- Main horizontal plate of a mobile robot's welded chassis; 50 a year, indoors. Datum: platform centre, x across, y to the rear.
- A central tub passes through it: x ±166, y ±461.
- On each side a drive wheel and its rocker pass through, out to x = 355, y −185 to 220. For service the wheel (y ±100) shifts out to x = 383.
- Rear castor feet rise into it: x 191 to 337, y 339 to 476, both sides.
- Scanner domes Ø82 at (−388, −500) and (388, 500), with M8 studs at (−420, −436), (−352, −558) and half-turned.
- Skirts lie on top, with M4 screws at (±100, ±517), (±215, ±517), (±375, ±578), (±430, ±300), (±430, ±200). Their 900 x 1,200 outline has 78 mm corners, and ends that are recessed to y = ±537 within x = ±222 and reach full length again from x = ±308. It has 3 mm walls and a 5 mm inside radius at the top.
- Rocker hangers below, at x = ±324, y = 280, push up with 4.4 kN each. Side walls stand on top, inner faces at x = ±359.

The plate ties tub, walls and hangers together, so it's one piece of weldable S235, cut by laser with every opening in the same setting. Only the tapped holes are drilled afterwards.

The hangers set the thickness. Between the wheel's and the castor's openings I leave a bar 90 mm wide. It spans 193 mm from tub to side wall, with the hanger 35 mm from the wall: 4,400 × 158 × 35/193 = 126 N m. At 10 mm thick that gives 84 MPa.

Tub and wheel openings join into one cut-out. It reaches x = 358, 3 mm clear of the wheel, and widens to 390 over y ±105 so that the wheel can shift out. The castor openings are 154 x 156 mm. The scanner holes are Ø88, 3 mm clear all round.

Round the tub the cut-out has 1 mm of play, to x = ±167 and y = ±462: a welded tub won't reliably pass through an opening of its own 332 x 922 mm. The weld bridges the gap.

The edge runs 9 mm inside the skirts' outline: 3 for their wall, 5 for the inside radius and 1 to spare. Skirt and scanner holes are tapped straight into the plate, so no nuts are needed underneath. The model shows them at thread size, 4 and 8 mm; they're drilled 3.3 and 6.8 mm, as 3.3 mm is too small a hole for the laser in 10 mm plate.

The model, in CadQuery:

```python
"""Mid plate."""

import math
import cadquery as cq

HALF_W = 450
HALF_L = 600
END_Y = 537
LOBE = [(222, -END_Y, 50), (308, -HALF_L, 70)]  # where the recessed end swings out to a corner
CORNER_R = 78
SKIRT_SPOTS = [(215, -517), (375, -578), (430, -300)]
END_SPOT = 100
SIDE_SPOT = 200
SKIRT_IN = 20
CORE_X = 362
CORE_T = 3
WEB_T = 6
MID_T = 10
TUB_X = 160
TUB_Y = 461
TUB_PLAY = 1  # all round, so that the welded tub passes through; the weld bridges it
WHEEL_WELL, CASTOR_WELL = (-195, 235), (325, 481)  # in the mid plate, before and behind the pivot
HATCH = dict(l=210, x=390, r=10)
CASTOR = dict(x=264, size=(146, 92))
SCANNER = dict(x=388, y=500, dome=82, pillars=((32, 64), (-36, -58)))


def outline(corners):
    """A closed wire through corners (x, y); a third number rounds the corner."""
    spots, runs = [cq.Vector(c[0], c[1], 0) for c in corners], []
    for k, (corner, spot) in enumerate(zip(corners, spots)):
        back, on = ((n - spot).normalized() for n in (spots[k - 1], spots[(k + 1) % len(spots)]))
        r, half = corner[2] if corner[2:] else 0, back.getAngle(on) / 2
        crown = spot + (back + on).normalized() * (r / math.sin(half) - r)
        reach = r / math.tan(half)
        runs.append([(p.x, p.y) for p in (spot + back * reach, crown, spot + on * reach)])
    wire = cq.Workplane("XY").moveTo(*runs[-1][2])
    for corner, (start, crown, stop) in zip(corners, runs):
        wire = wire.lineTo(*start)
        if corner[2:]:
            wire = wire.threePointArc(crown, stop)
    return wire.close()


def inset(corners, by):
    """The corners of the line that runs so far to the left of the given one."""
    spots, moved = [cq.Vector(c[0], c[1], 0) for c in corners], []
    for k, (corner, spot) in enumerate(zip(corners, spots)):
        come, go = (spot - spots[k - 1]).normalized(), (spots[(k + 1) % len(spots)] - spot).normalized()
        shift = by / (1 + come.dot(go))
        r = max(corner[2] - math.copysign(1, come.cross(go).z) * by, 1)
        moved.append((spot.x - (come.y + go.y) * shift, spot.y + (come.x + go.x) * shift, r))
    return moved


def other_side(corners):
    return [(-c[0], *c[1:]) for c in corners[::-1]]


def other_end(corners):
    return [(c[0], -c[1], *c[2:]) for c in corners[::-1]]


def platform_plan():
    quarter = [*LOBE, (HALF_W, -HALF_L, CORNER_R)]
    half = quarter + other_end(quarter)
    return half + other_side(half)


def skirt_spots():
    quarter = [*SKIRT_SPOTS, (END_SPOT, SKIRT_IN - END_Y), (HALF_W - SKIRT_IN, -SIDE_SPOT)]
    return [(sx * x, sy * y) for x, y in quarter for sx in (1, -1) for sy in (1, -1)]


SCANNER_PLACES = [(s * SCANNER["x"], s * SCANNER["y"]) for s in (-1, 1)]
PILLAR_SPOTS = [(s * (SCANNER["x"] + x), s * (SCANNER["y"] - y)) for s in (-1, 1) for x, y in SCANNER["pillars"]]

x, y, wheel, end = TUB_X + WEB_T + TUB_PLAY, TUB_Y + TUB_PLAY, CORE_X - CORE_T - 1, HATCH["l"] / 2
hatch = [(wheel, -end), (HATCH["x"], -end, HATCH["r"]), (HATCH["x"], end, HATCH["r"]), (wheel, end)]
side = [(x, -y), (x, WHEEL_WELL[0]), (wheel, WHEEL_WELL[0], 10), *hatch, (wheel, WHEEL_WELL[1], 10), (x, WHEEL_WELL[1]), (x, y)]

castor_wells = (
    cq.Workplane("XY")
    .pushPoints([(sign * CASTOR["x"], sum(CASTOR_WELL) / 2) for sign in (-1, 1)])
    .rect(CASTOR["size"][0] + 8, CASTOR_WELL[1] - CASTOR_WELL[0])
    .extrude(MID_T)
    .edges("|Z")
    .fillet(12)
)

plate = (
    outline(inset(platform_plan(), 9))
    .extrude(MID_T)
    .cut(outline(side + other_side(side)).extrude(MID_T))
    .cut(castor_wells)
)

# Through holes: each group is its spots and their diameter.
for spots, d in ((SCANNER_PLACES, SCANNER["dome"] + 6), (skirt_spots(), 4), (PILLAR_SPOTS, 8)):
    plate = plate.cut(cq.Workplane("XY").pushPoints(spots).circle(d / 2).extrude(MID_T))

result = plate
```
